Three servos hang close above a live 12 V circuit board in the base of a small robot arm. We need something that insulates each servo's underside from the board, even if a stray strand of wire gets between them.

The underside is flat, 34 x 20 mm with corners of 2.5 mm radius. It lies 0.7 mm above the board's surface, and air should still pass through that gap. The part carries no load and doesn't move. It must stay in place when the servos are lifted out together for service, and it mustn't catch when they are lowered back in: a pad on the base's floor rises 1.3 mm past each underside, about 0.5 mm from the servo's long side. The room is dry; the servos get warm. We use 600 a year.

A gap of 0.7 mm calls for a film, not a moulded tray. I choose PET 0.1 mm thick: it insulates far beyond 12 V, tolerates a warm servo and leaves 0.6 mm of air.

The film is stuck to the servo rather than to the board, so it leaves with the servo at service and covers no solder joints. Its outline follows the underside but stays 0.3 mm inside it all round, giving 33.4 x 19.4 mm with 2.2 mm corners. A film placed slightly off then still doesn't stick out and catch on the pad.

It is cut by laser from sheet. The shape is one closed outline without holes, and 600 a year don't call for a cutting die.

The part in CadQuery (millimetres):

```python
"""Servo film."""

import cadquery as cq

SERVO_L = 34
SERVO_W = 20
SERVO_R = 2.5
SERVO_AXIS = 9.5  # output shaft from the near end
FILM_T, FILM_INSET = 0.1, 0.3  # a film under each servo insulates it from the board

result = (
    cq.Workplane("XY")
    .center(SERVO_L / 2 - SERVO_AXIS, 0)
    .rect(SERVO_L - 2 * FILM_INSET, SERVO_W - 2 * FILM_INSET)
    .extrude(FILM_T)
    .edges("|Z")
    .fillet(SERVO_R - FILM_INSET)
)
```
